Two of these are needed a year, one for each end of a heavy exhibit's floor frame, to join a levelling foot to the frame. Take the foot's vertical axis as datum. Two steel tubes, 80 mm wide with centres 60 mm to either side of the axis, end 30 mm inboard of it, and the piece lies on their tops and is welded to them. The foot screws into an M16 coupling nut, 24 mm across flats and 48 mm long, which must not turn, and pushes up with at most 4 kN. A sheet-steel cover lies on top and must come off without tools for levelling. Inside, the cover is 222 mm wide and ends 48 mm outboard of the axis.

The foot stands 30 mm beyond the tubes, so the piece is a short cantilever: 4,000 N x 30 mm = 120 N m. Across 200 mm of 12 mm S235 plate that is 120,000 / 4,800 = 25 MPa. The thickness also gives the coupling nut a deep seat to be welded in.

The blank is 250 x 200 mm, which leaves 11 mm to the cover on each side and 8 mm at its end. A laser cuts the outline and a hexagonal hole, 24.2 mm across flats, in one go. The hexagon places the nut and keeps it from turning before it is welded.

Two 20.2 mm holes, 50 mm either side of the centre line, take 20 x 6 mm magnets flush with the top. The holes are milled 6 mm deep after the laser cutting: cut right through to the tubes, they would let a magnet sink 6 mm below the top. Each magnet is glued to the floor of its hole. The magnets hold the cover, which slides off by hand.

The model, in OpenSCAD:

```openscad
// End foot plate. The origin is the middle of its underside; the foot's axis stands at x = 85, and +x points outboard.

$fn = 96;
eps = 0.01;

THICK_PLATE = 12;
END_PLATE = [250, 200];
END_FOOT_X = 85;
END_MAGNETS = [[-85, -50], [-85, 50]];
MAGNET = [20, 6];  // diameter, depth
FOOT_SOCKET = 24;  // across flats

module bore(diameter, depth) {
    translate([0, 0, -depth])
        cylinder(d = diameter, h = depth + eps);
}

module plate(size, thickness, corner = 5) {
    linear_extrude(thickness)
        offset(r = corner)
            square([size[0] - 2 * corner, size[1] - 2 * corner], center = true);
}

module hex_socket(across_flats, depth) {
    translate([0, 0, -eps])
        cylinder(r = across_flats / 2 / cos(30), h = depth + 2 * eps, $fn = 6);
}

difference() {
    plate(END_PLATE, THICK_PLATE);

    translate([END_FOOT_X, 0, 0])
        hex_socket(FOOT_SOCKET + 0.2, THICK_PLATE);

    for (p = END_MAGNETS)
        translate([p[0], p[1], THICK_PLATE])
            bore(MAGNET[0] + 0.2, MAGNET[1]);  // blind, so that the magnets lie flush
}
```
